A toy robot's head tips forward on one pin, and this is that pin. Measured from the middle of the toy along the pin's axis, two plastic ears stand from 6.6 to 7.9 mm on either side, each with a 1.58 mm hole that has a 0.2 lead-in at its outer face. The head's jaw sits between them. Its bore is 1.66 at the outside, with a tight 1.51 land in each cheek from 4.9 to 5.7 mm.

The pin must stay still in the ears while the jaw turns on it with steady friction. It must not squeeze the ears, which are only 1.3 thick, and it can never work its way out. The lab pulls the head with 67 N across the pin. It goes in from one side, on a line making 100,000 toys a year.

Pulled with 67 N, the pin is sheared at two places: 67 / (2 × 2.01) = 17 MPa on a 1.6 mm shank, which is little for steel. Bending asks more: half the pull, 33.5 N, acts over the 1.95 mm from the middle of an ear to the middle of a land, and 33.5 × 1.95 / 0.402 = 162 MPa. Drawn C10C yields at about 300 MPa, so the pin stays straight. The diameter follows from the bores, and steel keeps it true so that the jaw's friction stays even.

I make it a headed drive rivet in C10C, blackened. It is pressed in until its 2.6 mm head stops on the ear. A knurl under the head locks it there, and as nothing is rolled over at the far end, the ears are never clamped. The knurl is 1.5 mm long from the head and has 16 straight crests 0.075 high, which bite 0.085 into the wall of the ear's hole. Its last 0.2 stands past the ear, but the jaw's bore flares to 2.26 at its mouth. Even with the jaw hard against the ear, the flare is 1.86 wide at the knurl's end, and the crests are 1.75 across. Without the knurl the jaw's lands, 0.09 tight, would turn the pin in the ears, which are only 0.02 tight.

It is 16 mm long under the head. The last 0.4 narrows to a point that finds the tight lands and the far hole. The full shank still reaches through the far ear's bore, and the tip stands out by only 0.2.

CAD program (build123d, mm):

```python
"""Neck rivet. z = 0 is under the head, on an ear's outer face 7.9 from the toy's middle; the shank points to -z."""

from build123d import *

RIVET_D = 1.6
RIVET_HEAD_D = 2.6
RIVET_HEAD_H = 0.7
RIVET_LEAD_IN = 0.2
RIVET_POINT = 0.4
RIVET_KNURL_L = 1.5
KNURL_H = 0.075  # height of the crests over the shank
KNURL_CRESTS = 16
EAR_OUT = 7.9
RECESS_Y = 4.5
FORK_IN = -3.5
FORK_OUT = 3.6
NECK_RIVET_L, SHOULDER_RIVET_L, ELBOW_RIVET_L = (fork + RIVET_POINT - RIVET_LEAD_IN for fork in (2 * EAR_OUT, 2 * RECESS_Y, FORK_OUT - FORK_IN))


def outline(points, radius=0):
    """A polygon of (u, v) or (u, v, corner radius)."""
    area = sum(a[0] * b[1] - a[1] * b[0] for a, b in zip(points, points[1:] + points[:1]))
    points = points if area > 0 else points[::-1]
    with BuildSketch() as sketch:
        Polygon(*[p[:2] for p in points], align=None)
        for u, v, *own in points:
            if r := (own[0] if own else radius):
                fillet(sketch.vertices().sort_by_distance((u, v, 0))[0], r)
    return sketch.sketch


def rivet_profile(length):
    r, head = RIVET_D / 2, RIVET_HEAD_D / 2
    return [(0, RIVET_HEAD_H), (head, RIVET_HEAD_H, 0.55), (head, 0), (r, 0, RIVET_LEAD_IN), (r, RIVET_POINT - length), (r - RIVET_LEAD_IN, -length), (0, -length)]


length = NECK_RIVET_L

with BuildPart() as rivet:
    revolve(Plane.XZ * outline(rivet_profile(length)), Axis.Z)

    # Straight knurl under the head, which locks the pin in the ear
    with BuildSketch():
        with PolarLocations(RIVET_D / 2, KNURL_CRESTS, start_angle=180 / KNURL_CRESTS):
            Polygon((-KNURL_H / 2, -1.5 * KNURL_H), (KNURL_H, 0), (-KNURL_H / 2, 1.5 * KNURL_H), align=None)
    extrude(amount=-RIVET_KNURL_L)

result = rivet.part
```
